- Carries the sixth axis's drive along a robot's forearm, inside another turning tube.
- Datum: the rear shaft's shoulder. The front shaft's shoulder is 1,446 mm ahead.
- Each end is welded into a splined sleeve that floats on a shaft end. The middles of the two splines are 1,400 mm apart. The floors of the two sleeves' sockets are 1,374 mm apart, and each socket is 20 mm deep.
- The surrounding tube has a 38.1 mm bore and turns at its own speed.
- Torque 42 N m at peak; speed up to 1,540 rpm. No side load.
- A 45:1 reducer follows, and twist here shows at the tool.
- Runs dry. 400 a year.

Speed decides this part, since the torque is small. A long thin shaft whirls, and a tube whirls later than a bar of the same weight. I take drawn tube of 28.575 mm with a 3.175 mm wall. Held at its splines, 1,400 mm apart, it whirls at about 2,250 rpm, 1.46 times the top speed. It clears the tube round it by 4.8 mm.

At 42 N m the shear stress is only 15 MPa. The tube winds up by 1.0°, which the reducer cuts to 1.3 arcminutes at the tool.

S355 welds readily to the sleeves, and they carry the splines. So the tube itself is just sawn square to 1,374 mm, with no machining along its length.

The model, in CadQuery:

```python
"""Inner shaft, along z. The rear shaft's shoulder, the brief's datum, is at z = 87; the tube runs from z = 123 to 1497."""

import cadquery as cq

FOREARM_LENGTH = 1670

SPLINE_LENGTH = 24
RUN_OUT = 11
END_PLAY = 1
NOSE = RUN_OUT + SPLINE_LENGTH

# A drawn tube with a splined sleeve welded to each end. It floats between two shoulders, and carries nothing but torque.
D, BORE = 28.575, 22.225  # turns at 1540 rpm at most, and would whirl at 2250
REAR, FRONT = 87, FOREARM_LENGTH - 137

start, end = REAR + NOSE + END_PLAY, FRONT - NOSE - END_PLAY

result = (
    cq.Workplane("XY", origin=(0, 0, start))
    .circle(D / 2)
    .circle(BORE / 2)
    .extrude(end - start)
)
```
